This piece carries four geared rotors and the control board inside a soft-bodied toy quadcopter. Datum: middle of the rotors, with the nose toward -x; heights from the floor, in mm.

- Rotor axes: x = ±57 and y = ±51. Each 7 mm motor stands 6.8 inboard, its front face at 29; its 5.4 pinion reaches up to 34.
- Each rotor's upper bush, 2.4 x 1.5, has its underside at 32.5. A 9.8 gear turns below it, up to 32.25.
- A motor holder meets each drive at 26.5. It has a 1.3 pin 8 outboard of the rotor, and two loops 6.65 to either side, with windows up to 31.5, 2.7 wide at 26.5 and 2.1 at their top.
- The board, 37.2 x 25.4, lies at 32.3. The aerial's solder joint stands out under it at (-17, 4.5). Tapping screws of 1.7: board (-15.8, 9.9), (15.8, -9.9); belly cover (-15.8, -9.9), (15.8, 9.9). Top cover screws pass through at x = -11.8 and 9.8.
- Two 0.7 leads run from each motor to the middle.
- The soft body's room round the ring is 39.2 x 27.4.
- Loads: 0.3 N thrust a rotor, 10 N from a finger, about 30 N to draw a propeller off its shaft, and about as much to push it on.
- Front and rear propellers differ from the side ones; fitters must see which.
- 100,000 a year.

Four gear centres and a board must stay in line in a soft body, so I make one ABS injection moulding: a ring under the board's edge, four arms and four gear cases. All of it draws up and down.

The finger decides the arms. It acts 37 mm out from the ring: 10 N x 37 mm = 370 N mm. An arm 5.8 mm high, 4.6 mm wide at the foot and 3.2 mm at the top has a section modulus of about 12.7 mm³ even as a channel, so it sees 29 MPa, which ABS bears. The open channel hides the two leads. The ring's wall is 2.5 mm, since it takes the arms' load in twist; that is to be tested under the finger. Half of the 370 N mm goes each way round the ring, and 185 / (0.25 x 5.8 x 2.5²) = 20 MPa in shear, where ABS yields at about 24. A 1.8 mm wall would be too thin: 185 / (0.27 x 5.8 x 1.8²) = 36 MPa. The sockets under the board leave no room for the thicker wall inside, so it stands outward and the ring measures 40 x 28.2. The soft body's room is too small for that: I ask the body's designer for 40.6 x 28.8, which is 0.7 mm more a side. It keeps 0.3 mm free round the ring, and leaves 2.6 mm of foam between the room and the side rotors' ducts. The leads' notches under the ring end 2.7 mm in from its outside, so they open right through the wall.

Each case leaves about 0.7 mm round the gear. The bush is pressed in from below against a floor, so thrust seats it. Barbs standing out 0.5 mm catch the holder's loops, and a bored lug takes its pin. Windows in the roof save weight. The spokes between them take the 30 N that draws a propeller off; that is to be tested. The arm can't take it: 30 N x 37 mm / 12.7 mm³ = 87 MPa, about twice what ABS bears. Pushing one on bends the arm about as hard the other way. So the gear case, not the body, is held while a propeller is drawn off, and the motor holder is backed from below while one is pushed on; I put both in the fitters' sheet and the toy's leaflet. Small pips mark the front and rear arms.

The model, in CadQuery:

```python
"""Frame."""

import math
import cadquery as cq

ROTOR_X, ROTOR_Y = 57, 51
ROTORS = {"front": (180, ROTOR_X, -1), "left": (270, ROTOR_Y, 1), "rear": (0, ROTOR_X, -1), "right": (90, ROTOR_Y, 1)}
WALL, DRAFT = 0.95, 1
SHUT_OFF = 3.2  # degrees, on the barbs' sides, where the halves of the mould pass each other, and in the aerial's relief
PILOT, CLEAR, BOSS = 1.35, 2, 4.2
MODULE = 0.4
PINION_TEETH = 11
GEAR_TEETH = 23
MOTOR_X = MODULE * (PINION_TEETH + GEAR_TEETH) / 2
MOTOR_Z = 29
SHAFT_D = 1
MOTOR_STOP = (3.05, 0.2, 40, 95)  # radius, gap over the can, angles of the two ribs that keep the motor down
BUSH_D, BUSH_L, BUSH_Z, BUSH_PRESS = 2.4, 1.5, (27, 32.5), (0.06, 0.036)  # the last two: in the motor holder and in the frame
FRAME_UNDER, FRAME_TOP, CASE_TOP = 26.5, 32.3, 33.9
CASE_CEILING = CASE_TOP - 1.2  # the spokes over it take the pull that draws a propeller off
CASE_R, CASE_MOTOR_R = 6.6, 4.7
BEARING_BOSS_R, BEARING_BOSS_TOP = 2.15, 34.9
CASE_WINDOW = (2.3, 5, 55, 168)  # radii, angles
LUG_X, LUG_R, LUG_TOP, LUG_PIN = -8, 1.7, 28.7, 1.3
BARB_W = 1.8
BARB_OUT = 0.5
BARB_TOP = 31.4
ARM_HALF, CHANNEL_HALF = (2.3, 1.6), (1.3, 0.6)  # half widths below and above
NOTCH_H = 1.6  # where the leads pass under the frame's ring
PIP_R, PIP_H, PIP_X = 0.7, 0.4, (9.5, 14)  # pips under the clockwise blades and on their arms tell which goes where
RING, RING_WALL = (20, 14.1, 4.2), 2.5  # half length, half width, corner; the wall carries the arms in torsion
AERIAL_RELIEF = (1.1, 1.2)  # in the ring's top, for the aerial's solder joint: radius, depth
BOSS_X, BOSS_Y = 15.8, 9.9
BOARD_SCREWS = [(-BOSS_X, BOSS_Y), (BOSS_X, -BOSS_Y)]
BELLY_SCREWS = [(-BOSS_X, -BOSS_Y), (BOSS_X, BOSS_Y)]
BUTTON_X, POST_PITCH = -1, 21.6
POSTS = [(BUTTON_X + side * POST_PITCH / 2, 0) for side in (-1, 1)]
TONGUE_T = 1.6
AERIAL_PAD = (-17, 4.5)


def narrowing(height, draft):
    return abs(height) * math.tan(math.radians(draft))


def spot(r, a):
    return r * math.cos(math.radians(a)), r * math.sin(math.radians(a))


def turned(profile, x=0, y=0):
    """A round solid about an upright axis, from (radius, z) points."""
    closed = [(0, profile[0][1]), *profile, (0, profile[-1][1])]
    return cq.Workplane("XZ").polyline(closed).close().revolve(360, (0, 0, 0), (0, 1, 0)).translate((x, y, 0))


def post(radius, z0, z1, draft=0, x=0, y=0):
    return turned([(radius, z0), (radius - narrowing(z1 - z0, draft), z1)], x, y)


def along_x(points, x0, x1):
    """A section of (y, z) points drawn along X."""
    return cq.Workplane("YZ", origin=(x0, 0, 0)).polyline(points).close().extrude(x1 - x0)


def pod_place(name, shape):
    """From the coordinates of a rotor drive to those of the aircraft."""
    angle, length, _ = ROTORS[name]
    return shape.translate((-length, 0, 0)).rotate((0, 0, 0), (0, 0, 1), angle + 180)


def case_plan(inset, z):
    """The gear case from above: round the wheel and round the motor."""
    big, small = CASE_R - inset, CASE_MOTOR_R - inset
    lean = math.degrees(math.acos((big - small) / MOTOR_X))
    (big_x, big_y), (small_x, small_y) = spot(big, lean), spot(small, lean)
    return (
        cq.Workplane("XY", origin=(0, 0, z))
        .moveTo(big_x, big_y)
        .threePointArc((-big, 0), (big_x, -big_y))
        .lineTo(MOTOR_X + small_x, -small_y)
        .threePointArc((MOTOR_X + small, 0), (MOTOR_X + small_x, small_y))
        .close()
        .val()
    )


def case_block(inset, top):
    upper_inset = inset + narrowing(top - FRAME_UNDER, DRAFT)
    plans = [case_plan(inset, FRAME_UNDER), case_plan(upper_inset, top)]
    return cq.Workplane(obj=cq.Solid.makeLoft(plans, True))


def ring_block(inset=0):
    half_x, half_y, corner = RING
    plan = cq.Sketch().rect(2 * (half_x - inset), 2 * (half_y - inset)).vertices().fillet(corner - inset)
    return cq.Workplane("XY", origin=(0, 0, FRAME_UNDER)).placeSketch(plan).extrude(FRAME_TOP - FRAME_UNDER, taper=DRAFT)


def arm_end(name):
    """How far an arm reaches from its rotor's axis, to the outside of the frame's ring."""
    return ROTORS[name][1] - RING[ROTORS[name][0] % 180 // 90]


def arm_section(halves, top):
    return [(halves[0], FRAME_UNDER), (halves[1], top), (-halves[1], top), (-halves[0], FRAME_UNDER)]


def barb_sides():
    """They lean, as the halves of the mould shut on each other beside the barb."""
    top = BARB_W / 2
    half = top + narrowing(BARB_TOP - FRAME_UNDER, SHUT_OFF)
    section = [(-half, FRAME_UNDER), (half, FRAME_UNDER), (top, BARB_TOP), (-top, BARB_TOP)]
    return cq.Workplane("XZ").polyline(section).close().extrude(-(CASE_R + 2))


def barb():
    ramp = [(CASE_R - 0.5, FRAME_UNDER), (CASE_R - 0.05, FRAME_UNDER), (CASE_R + BARB_OUT, BARB_TOP - 0.6), (CASE_R + BARB_OUT, BARB_TOP), (CASE_R - 0.5, BARB_TOP)]
    return along_x(ramp, -BARB_W, BARB_W).intersect(barb_sides())


def case_window():
    r0, r1, a0, a1 = CASE_WINDOW
    middle = (a0 + a1) / 2
    return (
        cq.Workplane("XY", origin=(0, 0, CASE_CEILING))
        .moveTo(*spot(r0, a0))
        .lineTo(*spot(r1, a0))
        .threePointArc(spot(r1, middle), spot(r1, a1))
        .lineTo(*spot(r0, a1))
        .threePointArc(spot(r0, middle), spot(r0, a0))
        .close()
        .extrude(CASE_TOP - CASE_CEILING)
    )


def motor_rib():
    """A piece of a ring under the ceiling; it narrows downwards on all sides."""
    stop_r, stop_gap, a0, a1 = MOTOR_STOP
    draft = 0.6
    under = MOTOR_Z + stop_gap
    height = CASE_CEILING - under
    inner, outer = stop_r + 0.04, CASE_MOTOR_R - WALL / 2
    lean = narrowing(height, draft)
    ring = (
        cq.Workplane("XZ")
        .polyline([(inner + lean, under), (outer - lean, under), (outer, CASE_CEILING), (inner, CASE_CEILING)])
        .close()
        .revolve(360, (0, 0, 0), (0, 1, 0))
    )
    wedge = (
        cq.Workplane("XY", origin=(0, 0, CASE_CEILING))
        .polyline([(0, 0), spot(2 * CASE_MOTOR_R, a0), spot(2 * CASE_MOTOR_R, a1)])
        .close()
        .extrude(-height, taper=draft)
    )
    return ring.intersect(wedge).translate((MOTOR_X, 0, 0))


def bush_seat(z_mouth, z_floor, press):
    """A press seat for a bush, with a lead-in."""
    radius, way = (BUSH_D - press) / 2, math.copysign(1, z_floor - z_mouth)
    return turned([(radius + 0.2, z_mouth), (radius, z_mouth + 0.3 * way), (radius, z_floor)])


def gear_case():
    return (
        case_block(0, CASE_TOP)
        .union(post(LUG_R, FRAME_UNDER, LUG_TOP, DRAFT, LUG_X))
        .union(barb())
        .union(barb().mirror("XZ"))
        .cut(case_block(WALL, CASE_CEILING))
        .cut(case_window())
        .cut(case_window().mirror("XZ"))
        .union(motor_rib())
        .union(motor_rib().mirror("XZ"))
        .cut(post(MOTOR_STOP[0], CASE_CEILING, CASE_TOP, 0, MOTOR_X))
        .union(post(BEARING_BOSS_R, BUSH_Z[1] + 0.1, BEARING_BOSS_TOP))
        .cut(bush_seat(BUSH_Z[1] + 0.1, BUSH_Z[1] + BUSH_L, BUSH_PRESS[1]))
        .cut(post(SHAFT_D / 2 + 0.25, BUSH_Z[1], BEARING_BOSS_TOP))
        .cut(post(LUG_PIN / 2 + 0.05, FRAME_UNDER, LUG_TOP, 0, LUG_X))
    )


def wire_channel(name):
    end = arm_end(name)
    channel = along_x(arm_section(CHANNEL_HALF, FRAME_TOP - WALL), MOTOR_X + 2.5, end + RING_WALL + 0.2)
    under = FRAME_UNDER + NOTCH_H
    lintel = (
        cq.Workplane("XZ")
        .polyline([(end - 0.3, under), (end + 3, under), (end + 3, FRAME_TOP), (end - 0.3 - narrowing(FRAME_TOP - under, DRAFT), FRAME_TOP)])
        .close()
        .extrude(2, both=True)
    )
    return pod_place(name, channel.cut(lintel))


def make_frame():
    case = gear_case()
    frame = ring_block()
    for name in ROTORS:
        arm = along_x(arm_section(ARM_HALF, FRAME_TOP), MOTOR_X + CASE_MOTOR_R - 0.7, arm_end(name) + 0.5)
        frame = frame.union(pod_place(name, arm)).union(pod_place(name, case))
        if ROTORS[name][2] < 0:
            frame = frame.union(pod_place(name, post(PIP_R, FRAME_TOP, FRAME_TOP + PIP_H, 20, PIP_X[1])))

    relief_r, relief_depth = AERIAL_RELIEF
    frame = frame.cut(ring_block(RING_WALL))
    frame = frame.cut(post(relief_r, FRAME_TOP, FRAME_TOP - relief_depth, SHUT_OFF, *AERIAL_PAD))

    for x, y in BOARD_SCREWS + BELLY_SCREWS:
        frame = frame.union(post(BOSS / 2 + 0.4, FRAME_TOP, FRAME_UNDER, DRAFT, x, y))
        frame = frame.cut(post(PILOT / 2 + 0.03, FRAME_UNDER, FRAME_TOP, 0.6, x, y))

    # two tongues carry the screws of the top cover
    for x, _ in POSTS:
        way = math.copysign(1, x)
        tip, root = x - way * BOSS / 2, way * (RING[0] - 0.5)
        tongue = (
            cq.Workplane("XY", origin=((tip + root) / 2, 0, FRAME_TOP - TONGUE_T))
            .rect(abs(root - tip), BOSS)
            .extrude(TONGUE_T)
            .edges("|Z")
            .fillet(0.4)
        )
        frame = frame.union(tongue).cut(post(CLEAR / 2, FRAME_UNDER, FRAME_TOP, 0, x))

    for name in ROTORS:
        frame = frame.cut(wire_channel(name))
    return frame


result = make_frame()
```
